Each half of a folding ice-chest lid is a steel skin closed from below by a pan, with foam shot between them through the pan; a 20 mm plug then shuts the hole. Design the pan. 40,000 a year; cold and wet below.

Datum: the hinge line, and the liner's rim on which the pan rests.

- Skin, 0.6 mm thick, inside: from 3.4 to 384.4 mm out, 388.8 mm wide, corner radii 7.4 mm at the hinge and 27.4 mm at the far end. Its raw edge ends 2.2 mm up.
- Hinge: six 3.2 mm rivets through the skin's hinge side, 60 mm apart, 11.1 mm up.
- Knob: an M5 screw from below, 333 mm out, with a 15 x 1 mm washer and a 3.7 mm head. The skin's underside there is 20.1 mm up, and the foam can't take the clamping.
- Liner's mouth: ends 361 mm out, 342 mm wide, corner radius 30 mm. Ribs in it reach 7.5 mm out from the hinge line. The pan must locate the lid here.

The half weighs 1.5 kg.

Polypropylene, injection moulded at 2 mm: it stands the wet and carries little heat from skin to rim. Flame-treating its back lets the foam bond.

A step drops 9 mm into the liner, with 2.5 mm of play to walls and ribs, and keeps the lid from sliding. Inside a 13 mm band the step's floor rises again to 2.5 mm below the rim, so the screw's head stays above the band.

A wall stands up inside the skin to 15 mm. It is tight on the hinge side, where a slide forms the rivet holes, and has 1 to 2 mm of play elsewhere, because shrinkage over 380 mm varies by nearly a millimetre. It also shifts the end rivet holes, 150 mm from the middle, by up to 0.2 mm either way, which is all the play a 3.2 mm rivet has in round 3.4 mm holes and would leave none for the skin's own holes. So the outer four are slots 3.4 mm high and 4 mm long, which leave 0.3 mm either way; the middle two are round and locate the pan along the hinge. A lip passes under the skin's raw edge.

A hollow boss reaches the skin and takes the knob screw's clamping.

The sprue enters at the middle, and drilling the fill hole removes it. Warp is the risk: the wall is 2.4 mm at its root, to shrink in step with the floor. Measure the first shots.

The model, in FreeCAD:

```python
"""Lid pan."""

import math

import FreeCAD as App
import Part
from FreeCAD import Vector

FILL_HOLE = 20
M5_HOLE = 5.5
LINER_L = 722
LINER_W = 342
LINER_R = 30
STOP_W = 15
LID_L, LID_W, LID_H, LID_T = 385, 390, 22.5, 0.6  # one half, from the hinge line
LID_CORNER = 28
LID_HINGE_CORNER = 8
LID_SINK = 1.8
PAN_T, PAN_STEP, PAN_BORDER, PAN_FIELD, PAN_PLAY, STEP_R, BOSS_D = 2, 9, 13, 2.5, 2.5, 6, 10.5
PAN_WALL, PAN_WALL_T, PAN_DRAFT = 15, 2.4, 0.5  # thickness at the root; it shrinks in step with the rim, which stays flat
PAN_GAP = 1
PAN_LIP = 0.5
HINGE_T = 1.2
HINGE_PIN = 3.2
RIVETS, RIVET_PITCH, RIVET_DROP, RIVET_HOLE = 6, 60, 11.4, 3.4
RIVET_SLOT = 4  # length of the outer four holes, which takes up the scatter of the shrinkage
KNOB_X = 333
HINGE_K = HINGE_PIN + 2 * HINGE_T
KNOB_SEAT = LID_H - LID_SINK
LID_MID = (LID_L + HINGE_K / 2) / 2


def outline(length, width, corner, hinge_corner, z):
    x, y = length / 2, width / 2
    c, h = corner, hinge_corner
    up = Vector(0, 0, 1)
    return Part.Wire([
        Part.makeLine(Vector(h - x, -y, z), Vector(x - c, -y, z)),
        Part.makeCircle(c, Vector(x - c, c - y, z), up, 270, 360),
        Part.makeLine(Vector(x, c - y, z), Vector(x, y - c, z)),
        Part.makeCircle(c, Vector(x - c, y - c, z), up, 0, 90),
        Part.makeLine(Vector(x - c, y, z), Vector(h - x, y, z)),
        Part.makeCircle(h, Vector(h - x, y - h, z), up, 90, 180),
        Part.makeLine(Vector(-x, y - h, z), Vector(-x, h - y, z)),
        Part.makeCircle(h, Vector(h - x, h - y, z), up, 180, 270),
    ])


def rounded(length, width, corner, hinge_corner, height, taper=0):
    """A rounded block from z = 0 to height, which narrows by the taper."""
    d = abs(height) * math.tan(math.radians(taper))
    start = outline(length, width, corner, hinge_corner, 0)
    end = outline(length - 2 * d, width - 2 * d, corner - d, hinge_corner - d, height)
    return Part.makeLoft([start, end], True, True)


def lid_block(inset, height, taper=0):
    return rounded(
        LID_L - HINGE_K / 2 - 2 * inset,
        LID_W - 2 * inset,
        LID_CORNER - inset,
        LID_HINGE_CORNER - inset,
        height,
        taper,
    )


def pan_wall(inset):
    """The outside (0) or the inside of the pan's wall. It is riveted tight on the hinge's side, and has its play on the other three."""
    wall = lid_block(
        LID_T + PAN_GAP + (PAN_WALL_T if inset else 0),
        PAN_WALL - PAN_T,
        -PAN_DRAFT if inset else PAN_DRAFT,
    )
    return wall.translated(Vector(LID_MID - PAN_GAP, 0, PAN_T))


def pan_form(inset):
    """The outside (0) or the inside (PAN_T) of a lid pan: wall, rim, a step that drops into the liner, and a sunk field."""
    near, far = STOP_W / 2 + PAN_PLAY, LINER_L / 2 - PAN_PLAY
    length, width = far - near, LINER_W - 2 * PAN_PLAY
    middle = (near + far) / 2

    form = pan_wall(inset)
    if not inset:
        rim = lid_block(-PAN_LIP, PAN_T).translated(Vector(LID_MID, 0, 0))
        form = form.fuse(rim)

    step = rounded(
        length - 2 * inset, width - 2 * inset, LINER_R - inset, STEP_R - inset, -PAN_STEP, 5
    ).translated(Vector(middle, 0, inset))
    border = PAN_BORDER - inset
    field = rounded(
        length - 2 * border,
        width - 2 * border,
        LINER_R - border,
        LINER_R - border,
        PAN_STEP - PAN_FIELD,
        5,
    ).translated(Vector(middle, 0, inset - PAN_STEP))

    form = form.fuse(step).cut(field).removeSplitter()
    bottom = min(form.Faces, key=lambda face: face.CenterOfMass.z)
    form = form.makeFillet(PAN_T + 0.6 - inset, bottom.Edges)

    # the field's edges and the step's root, without the rim's outer edges
    inner = App.BoundBox(
        near - 1, -width / 2 - 1, inset - PAN_FIELD - 0.1,
        far + 1, width / 2 + 1, inset + 0.1,
    )
    edges = [edge for edge in form.Edges if inner.isInside(edge.CenterOfMass)]
    return form.makeFillet(0.6 + inset, edges)


def knob_boss():
    """Carries the knob screw's pull from the pan to the skin."""
    height = KNOB_SEAT - LID_T - PAN_T + PAN_FIELD
    return Part.makeCone(
        BOSS_D / 2,
        BOSS_D / 2 - height * math.tan(math.radians(1)),
        height,
        Vector(KNOB_X, 0, PAN_T - PAN_FIELD),
    )


def rivet_slot(x, y, z):
    r = RIVET_HOLE / 2
    s = (RIVET_SLOT - RIVET_HOLE) / 2
    wire = Part.Wire([
        Part.makeLine(Vector(x, y - s, z - r), Vector(x, y + s, z - r)),
        Part.Arc(
            Vector(x, y + s, z - r), Vector(x, y + s + r, z), Vector(x, y + s, z + r)
        ).toShape(),
        Part.makeLine(Vector(x, y + s, z + r), Vector(x, y - s, z + r)),
        Part.Arc(
            Vector(x, y - s, z + r), Vector(x, y - s - r, z), Vector(x, y - s, z - r)
        ).toShape(),
    ])
    return Part.Face(wire).extrude(Vector(HINGE_K, 0, 0))


def pan_moulding():
    knob_hole = Part.makeCone(
        M5_HOLE / 2, M5_HOLE / 2 + 0.3, LID_H + PAN_FIELD, Vector(KNOB_X, 0, -PAN_FIELD)
    )
    rivets = [(k - (RIVETS - 1) / 2) * RIVET_PITCH for k in range(RIVETS)]
    x, z = HINGE_PIN / 2, LID_H - RIVET_DROP
    # the middle two are round and locate the pan
    rivet_holes = [
        Part.makeCylinder(RIVET_HOLE / 2, HINGE_K, Vector(x, y, z), Vector(1, 0, 0))
        for y in rivets[2:-2]
    ]
    rivet_slots = [rivet_slot(x, y, z) for y in rivets[:2] + rivets[-2:]]

    pan = pan_form(0).cut(pan_form(PAN_T)).fuse(knob_boss())
    for hole in [knob_hole] + rivet_holes + rivet_slots:
        pan = pan.cut(hole)
    return pan


fill_hole = Part.makeCylinder(FILL_HOLE / 2, LID_H, Vector(LID_MID, 0, -PAN_STEP))

result = pan_moulding().cut(fill_hole).removeSplitter()
Part.show(result)
```
